Paste enters this body from the side and leaves at the bottom, past a shut-off rod that moves up and down in the middle. Datum: the inlet's axis.

- Inlet: a pipe 19 mm outside and 15 inside, shaped to fit a 30 mm round and welded on.
- Bottom, at -47: an extension with a 16 mm bore and a flat 28 mm flange, drawn up by an M30 x 1.5 union nut that needs 11 mm of thread. A 17 x 2 O-ring seals the joint.
- Top, at 29: a seal bush with a 15.9 mm spigot, 6 long, and a 21 mm flange. A holder with an M24 x 1.5 thread presses it down; its foot lands at 18.
- The rod is 8 mm, and its plug of 11 mm must pass through.

Product is at up to 4.9 bar and 80 C, and everything is washed daily. 300 a year.

It is turned from 304 bar, 30 mm across to suit the pipe's shaped end and the union nut. One 16 mm bore runs right through its 76 mm, so it continues into the extension without a step and a brush passes through. Round the 8 mm rod it leaves 151 mm², close to the inlet's 177.

The top is reduced to 24 mm, and its shoulder at 18 is where the holder lands. A 0.7 mm chamfer leads the bush's seal into the bore. The thinnest wall, in the relief under the M24 thread, is 2.9 mm, ample for 4.9 bar.

In the bottom face a recess 21 mm across and 1.6 deep holds the O-ring and squeezes it by 0.4 mm, until metal meets metal. Both outside threads end in a 3 mm relief, so nut and holder run home. The 15 mm inlet is cross-drilled, into one side only.

The model, in OpenSCAD:

```openscad
// Long nozzle body.

$fn = 96;

INLET_D = 19;
INLET_BORE = 15;
NOZZLE_BORE = 16;
LANTERN_Z = 18;
NOZZLE_D = 30;
LONG_TOP = 29;
LONG_END = -47;

// [diameter, z] up the outside and back down the bore
LONG_BODY = [
    [NOZZLE_D - 2, LONG_END],
    [NOZZLE_D, LONG_END + 1],
    [NOZZLE_D, LANTERN_Z],
    [24, LANTERN_Z],
    [24, LONG_TOP - 1],
    [22, LONG_TOP],
    [NOZZLE_BORE + 1.4, LONG_TOP],
    [NOZZLE_BORE, LONG_TOP - 0.7],
    [NOZZLE_BORE, LONG_END + 1.6],
    [21, LONG_END + 1.6],
    [21, LONG_END],
];
// [root diameter, z0, z1]
LONG_GROOVES = [
    [21.8, LANTERN_Z, LANTERN_Z + 3],
    [27.8, LONG_END + 11, LONG_END + 14],
];

module body() {
    rotate_extrude()
        difference() {
            polygon([for (p = LONG_BODY) [p[0] / 2, p[1]]]);
            for (g = LONG_GROOVES)
                translate([g[0] / 2, g[1]])
                    square([NOZZLE_D, g[2] - g[1]]);
        }
}

module inlet() {
    rotate([0, 90, 0])
        cylinder(h = INLET_D, d = INLET_BORE);
}

difference() {
    body();
    inlet();
}
```
